- Keeps dust and loose wrapping out of a chain and lift bay, from below, in one quarter of a pallet shuttle.
- Datum: the shuttle's centre; x sideways, y lengthways. The mounting plane is the lower edge of a side plate at x = 433.5 to 453.5.
- The side plate can take screws at y = 100, 256 and 440. Around y = 190 and 323 it bulges 6.5 mm below the plane.
- Wheels stand outside the plate, between y = 129 and 388. The outer wheel's flange runs in a groove of the plate and passes through the plane from x = 444.5 outward, between y = 272 and 374.
- Inner neighbour: a rail bed up to x = 337.5. A moving plate at x = 340.5 to 352.5 dips up to 6 mm through the plane between y = 170 and 363.
- A frame foot fills x = 392 to 453.5 up to y = 52. It ends a bridge, whose beam fills the space from the rail bed to the foot up to y = 18, and up to 26.5 in the rounded corner at the foot.
- Beyond y = 467 wheel chains run through the plane.
- At most 10 mm is free below the plane.
- The four quarters mirror each other. 800 a year.

The guard carries nothing but dirt, so 2 mm aluminium sheet is enough, and it is light. The sheet stays flat: the laser cuts it and no bend is needed. A flat blank can be turned over, so one blank serves all four mirrored quarters. Only the tray under its notch is folded. It is alike at both ends and so fits either face; riveted to the one that lies below, it makes 400 guards a year of each hand.

The outline follows the neighbours. Along the rail bed it keeps 1 mm away. A notch out to x = 354.5, from y = 160 to 366, lets the moving plate dip through with 2 mm at its side. While that plate is up, the notch alone would leave a slot 17 mm wide and 206 mm long, through which dust and wrapping get into the bay. A tray of 1 mm aluminium sheet under the notch closes it, but for 1 mm along the rail bed. The tray's floor lies 8 mm below the plane, as the plate dips 6 mm, and its underside, at 9 mm, stays within the free 10 mm. Its inner wall stands 1 mm clear of both rail bed and moving plate. The bed hangs 4 mm below the plane and the wall ends 2 mm below it, so the two overlap by 2 mm. Four 3.2 mm aluminium blind rivets, put in from above, hold the tray by a flange on its outer side. Beside the bridge's beam the sheet starts at y = 20, and its corner at the foot is rounded to 6.5 mm, which leaves 2 mm to the beam and its rounding. A plain edge at y = 28 would clear the rounding too, but leave a second slot, 10 mm wide and about 50 mm long.

Where the side plate bulges down and the wheel flange passes through the plane, the edge draws back to x = 431. The middle tab ends at y = 266.3, 5.7 mm short of the flange. Between and beyond the bulges, tabs reach under the plate and carry the screw holes. Ahead of the wheels the sheet runs out to x = 488 and closes the space there too.

Three 6 mm holes take M5 button-head screws. All three lie under the side plate, so the guard comes off from below for work on the chain.

The part in FreeCAD (millimetres):

```python
"""Chain guard. Covers the outer side of a lift bay and its lane chain from below; its tabs reach under the side member between and beyond the wheels. z = 0 is the sheet's underside; the mounting plane lies at z = 2. The two quarters next to this one have the tray on the sheet's other face."""

import math

import FreeCAD as App
import Part
from FreeCAD import Vector

CHAIN_PITCH = 9.525
TANDEM = 14 * CHAIN_PITCH
LANE_Y = 323
INNER_Y, TANDEM_Y = LANE_Y - TANDEM, LANE_Y - TANDEM / 2  # the inner lane wheel, and the middle between it and the outer one at LANE_Y
LENGTH = 1000
LIP = 9
ARCH_R = 60.5
BAR_X = 307.5
BAR_CAM_X = 39
WHEEL_INSET = 0.5
PLATE_AT = 46
PLATE_T = 20
SIDE_X = LENGTH / 2 - WHEEL_INSET - PLATE_AT - PLATE_T
SIDE_OUT = SIDE_X + PLATE_T
SIDE_MID = SIDE_X + PLATE_T / 2
BED_W = 60
BRIDGE_W = 36
BRIDGE_GAP, FOOT_CORNER_R = 2, 6.5  # the corner follows the bridge's rounding of 8.5 at the foot
FOOT_Y = 52
OUTER_FOOT = (392, SIDE_OUT)
OPENING_Y = 366
GUARD_T, GUARD_Y = 2, 464
TRAY_T, TRAY_DEPTH, TRAY_LAP, TRAY_FLANGE = 1, 7, 4, 10  # its depth from the sheet's underside; it laps the sheet round the notch
RIVET_HOLE, RIVET_PITCH = 3.3, 60
CHAIN_GUARD_SCREWS = [(SIDE_MID, y) for y in (100, TANDEM_Y, 440)]
BAR_CAM_T = 12


def outline(corners):
    """A plate's outline through (x, y); a third number rounds that corner."""
    points = [Vector(x, y, 0) for x, y, radius in corners]
    arcs = []
    for i, (x, y, radius) in enumerate(corners):
        corner = points[i]
        before = (points[i - 1] - corner).normalize()
        after = (points[(i + 1) % len(points)] - corner).normalize()
        middle = corner + (before + after) * (radius * (1 - math.sqrt(0.5)))  # all corners are square
        arcs.append((corner + before * radius, middle, corner + after * radius))
    edges = []
    for i, arc in enumerate(arcs):
        edges.append(Part.Arc(*arc).toShape())
        edges.append(Part.LineSegment(arc[2], arcs[(i + 1) % len(arcs)][0]).toShape())
    return Part.Face(Part.Wire(edges))


def guard(corners, screws):
    plate = outline([(*corner, 2)[:3] for corner in corners])  # rounded to 2, unless a corner brings its own radius
    sheet = plate.extrude(Vector(0, 0, GUARD_T))
    holes = [Part.makeCylinder(3, GUARD_T + 2, Vector(x, y, -1)) for x, y in screws]
    return sheet.cut(holes)


def guard_edge(s):
    """The edge of a guard along one side of a rail bed, from the bridge outward, with a notch into which the moving plate dips."""
    bed, cam = BAR_X + s * (BED_W / 2 + 1), BAR_X + s * (BAR_CAM_X + BAR_CAM_T / 2 + 2)
    return [(bed, BRIDGE_W / 2 + BRIDGE_GAP), (bed, 160), (cam, 160), (cam, OPENING_Y), (bed, OPENING_Y), (bed, GUARD_Y)]


def with_tray(sheet):
    """Adds the folded tray under the notch. It is alike at both ends, so that it also fits the sheet turned over."""
    (bed, start), (cam, stop) = guard_edge(1)[1], guard_edge(1)[3]  # opposite corners of the notch
    width, length, middle = cam + TRAY_LAP - bed, stop - start + 2 * TRAY_LAP, (start + stop) / 2
    low = middle - length / 2
    tray = Part.makeBox(width, length, TRAY_DEPTH, Vector(bed, low, -TRAY_DEPTH))
    tray = tray.cut(Part.makeBox(width - 2 * TRAY_T, length - 2 * TRAY_T, TRAY_DEPTH - TRAY_T,
                                 Vector(bed + TRAY_T, low + TRAY_T, TRAY_T - TRAY_DEPTH)))
    flange = Part.makeBox(TRAY_FLANGE, length, TRAY_T, Vector(bed + width, low, -TRAY_T))
    covered = sheet.multiFuse([tray, flange]).removeSplitter()
    rivets = [Part.makeCylinder(RIVET_HOLE / 2, 2 * (GUARD_T + TRAY_T),
                                Vector(bed + width + TRAY_FLANGE / 2, middle + k * RIVET_PITCH, -GUARD_T - TRAY_T))
              for k in (-1.5, -0.5, 0.5, 1.5)]
    return covered.cut(rivets)


foot, wheels, tab, lip = OUTER_FOOT[0] - 2, SIDE_X - 2.5, SIDE_OUT - 1, LENGTH / 2 - LIP - 3
arch, (near, far), end = INNER_Y - ARCH_R, (TANDEM_Y - 25, TANDEM_Y + 10), CHAIN_GUARD_SCREWS[2][1] - 30

result = with_tray(guard([(foot, BRIDGE_W / 2 + BRIDGE_GAP, FOOT_CORNER_R), *guard_edge(1), (tab, GUARD_Y), (tab, end), (wheels, end), (wheels, far), (tab, far), (tab, near),
              (wheels, near), (wheels, arch), (lip, arch), (lip, FOOT_Y + 2), (foot, FOOT_Y + 2)], CHAIN_GUARD_SCREWS))
Part.show(result)
```
